A vacuum door is held shut by a sprung roller that catches behind a fixed keeper on the centre post. Design the keeper.

Datum: the middle of the post on its face; x toward the door, z outward, in mm.

- Room: x 0 to 52.5; the other door's keeper has the far half.
- Roller: 16 across, in a fork 22 wide that is open toward the post. Door shut, its centre is at x 30, z 44.
- The roller's lever turns about an upright axis at x 88, z 85. Springs press the roller outward with about 95 N, which must draw the door to its seal.
- Pulled open by 16°, the lever takes the roller to x 43.5, z 29.6, where it must pass free.
- Pushing the door with 120 N must latch it, without touching the lever.
- Post: 40 mm stainless plate with the vacuum behind it, may be tapped blind, 20 deep.
- 40 a year, for indoor use.

The keeper needs a ramp to push the roller aside and a flat to hold it afterwards, so it is a hook on a foot.

The hook's underside is at z 52, where the shut roller's rim touches it. Its tip reaches x 33.5, past the roller's centre, yet 2 mm short of the roller when the lever is pulled. At 18 mm wide it has 2 mm free on each side in the fork.

The ramp leans 18° and rises to z 97. There it begins 3 mm inside the roller's near edge, so a closing roller always lands on the slope. A 120 N push gives 120 / tan 18° = 370 N sideways: 370 × 56 mm / 675 mm³ = 31 MPa at the root of the 15 mm thick hook. A buttress spreads this into the foot.

The foot is 20 mm thick, 1.6 mm below the swung roller, and takes two counterbored M8 screws. The piece is milled from a C45 block in four set-ups and blackened.

The part in CadQuery (millimetres):

```python
"""Latch keeper. The closing door's roller rides down the ramp and round the tip; the springs then lift it under the hook, and draw the door to its seal.
The origin lies in the middle of the post, 50 outside its face and so level with the shut door's outer face; x points away from the door, z outward."""

import math
import cadquery as cq

CLEAR = {3: 3.4, 4: 4.5, 5: 5.5, 6: 6.6, 8: 9, 10: 11, 12: 13.5}  # clearance holes
COUNTERBORE = {8: 14.5, 10: 17.5}
DOOR_T = 50
LATCH_ROLLER = (-30, -6)
LATCH_ROLLER_D = 16
FORK_GAP = 22
KEEPER_BOLTS = [(-22, -48), (-22, 48)]
KEEPER_X, KEEPER_H, KEEPER_FOOT, KEEPER_R, BUTTRESS_X = (-41, -3), 130, 20, 6, -18
HOOK_W, HOOK_TIP, HOOK_ROOT = FORK_GAP - 4, LATCH_ROLLER[0] - 3.5, -20
HOOK_CREST, HOOK_RAMP = 47, 18  # a push of 120 N on the door runs the roller down this ramp
CUTTER_R = 8.5  # inside corners of the buttress


def outline(workplane, points, depth, both=False):
    """A closed outline, extruded; a third number rounds that corner."""
    plane = workplane.plane
    body = workplane.polyline([p[:2] for p in points]).close().extrude(depth, both=both)
    for p in points:
        if len(p) > 2:
            corner = plane.toWorldCoords(p[:2]).toTuple()
            body = (
                body.edges(cq.selectors.ParallelDirSelector(plane.zDir))
                .edges(cq.selectors.NearestToPointSelector(corner))
                .fillet(p[2])
            )
    return body


brow = HOOK_TIP + (HOOK_CREST - LATCH_ROLLER[1] - LATCH_ROLLER_D / 2) * math.tan(math.radians(HOOK_RAMP))
under, foot, back = LATCH_ROLLER[1] + LATCH_ROLLER_D / 2, KEEPER_FOOT - DOOR_T, KEEPER_X[1]
flank = [(45, foot - 5), (45, foot), (33, foot, CUTTER_R), (24, HOOK_ROOT, 6), (HOOK_W / 2, HOOK_ROOT, CUTTER_R), (HOOK_W / 2, HOOK_ROOT + 10)]

buttress = outline(
    cq.Workplane("YZ", origin=(back, 0, 0)),
    flank + [(-y, *rest) for y, *rest in flank[::-1]],
    BUTTRESS_X - back,
)
hook = outline(
    cq.Workplane("XZ"),
    [(back, HOOK_ROOT), (back, HOOK_CREST, 6), (brow, HOOK_CREST, 2), (HOOK_TIP, under, 1.5), (BUTTRESS_X, under),
     (BUTTRESS_X, HOOK_ROOT)],
    HOOK_W / 2,
    both=True,
)
keeper = (
    cq.Workplane("XY", origin=(sum(KEEPER_X) / 2, 0, -DOOR_T))
    .box(KEEPER_X[1] - KEEPER_X[0], KEEPER_H, KEEPER_FOOT, centered=(True, True, False))
    .edges("|Z")
    .fillet(KEEPER_R)
    .union(buttress)
    .union(hook)
    .copyWorkplane(cq.Workplane("XY", origin=(0, 0, foot)))
    .pushPoints(KEEPER_BOLTS)
    .cboreHole(CLEAR[8], COUNTERBORE[8], 9)
)

result = keeper
```
